Samples at up to 95 °C sit under a clear film, read from above. Your part hangs in the lid, presses the film down and keeps it at about 105 °C so that no water condenses there.

From the middle of the plate:
- 48 wells, 8 x 6, pitch 4.5 mm, with openings of 3.1 mm. The plate's top is 40 x 31 mm.
- Light goes straight down into each well and back up.
- Vapour lifts the film with 39 N. Four springs, 5.8 mm across, press your part with 58 N in all.
- The springs surround posts at (±24, ±19) that end in M3 threads, 3.8 mm long.
- A 20 W foil heater, 40 x 44 x 0.3 mm, with a 3.2 mm hole over each well, is bonded on top; a 5 x 3 mm sensor sits beside it at (24, 6).
- The surrounding guard leaves 59.4 x 49.4 mm, with 7.7 mm corner radii.

The lower face must be flat, with nothing standing out. Make 1,000 a year.

The film needs even pressure and even heat, yet every well must stay visible. A flat aluminium plate with a hole over each well does all three, since aluminium spreads the foil heater's warmth quickly.

The 48 holes are 3.0 mm, slightly smaller than the 3.1 mm openings, so metal covers the film right up to each rim. Of the springs' 58 N, 58 - 39 = 19 N remains to press film onto plate.

The outline is 56 x 46 mm, which takes in the four posts and leaves 1.7 mm to the guard's sides, or 0.9 mm at its corners. At 4 mm thick, the plate takes the posts' 3.8 mm of thread without their ends standing out below. It weighs 24 g and stores 21 J/K, so 20 W warms it by 80 K in about 85 s, losses aside.

I mill, drill and tap 6061-T6 from above and cut the pressing face last, to keep it flat. Black anodising keeps stray reflections out of the readings.

CAD program (CadQuery, mm):

```python
"""Platen."""

import cadquery as cq

COLUMNS, ROWS, PITCH = 8, 6, 4.5  # an eighth of a 384-well plate, ANSI/SLAS 4 pitch
PLATEN_L = 56
PLATEN_W = 46
PLATEN_T = 4
PLATEN_R = 4
APERTURE = 3


def four(x, y):
    return [(a, b) for a in (x, -x) for b in (y, -y)]


PLATEN_POSTS = four(PLATEN_L / 2 - PLATEN_R, PLATEN_W / 2 - PLATEN_R)

platen = (
    cq.Workplane("XY")
    .box(PLATEN_L, PLATEN_W, PLATEN_T, centered=(True, True, False))
    .edges("|Z")
    .fillet(PLATEN_R)
    .faces(">Z")
    .workplane(origin=(0, 0, PLATEN_T))
    .rarray(PITCH, PITCH, COLUMNS, ROWS)
    .hole(APERTURE)
    .faces(">Z")
    .workplane(origin=(0, 0, PLATEN_T))
    .pushPoints(PLATEN_POSTS)
    .hole(3)
)

result = platen
```
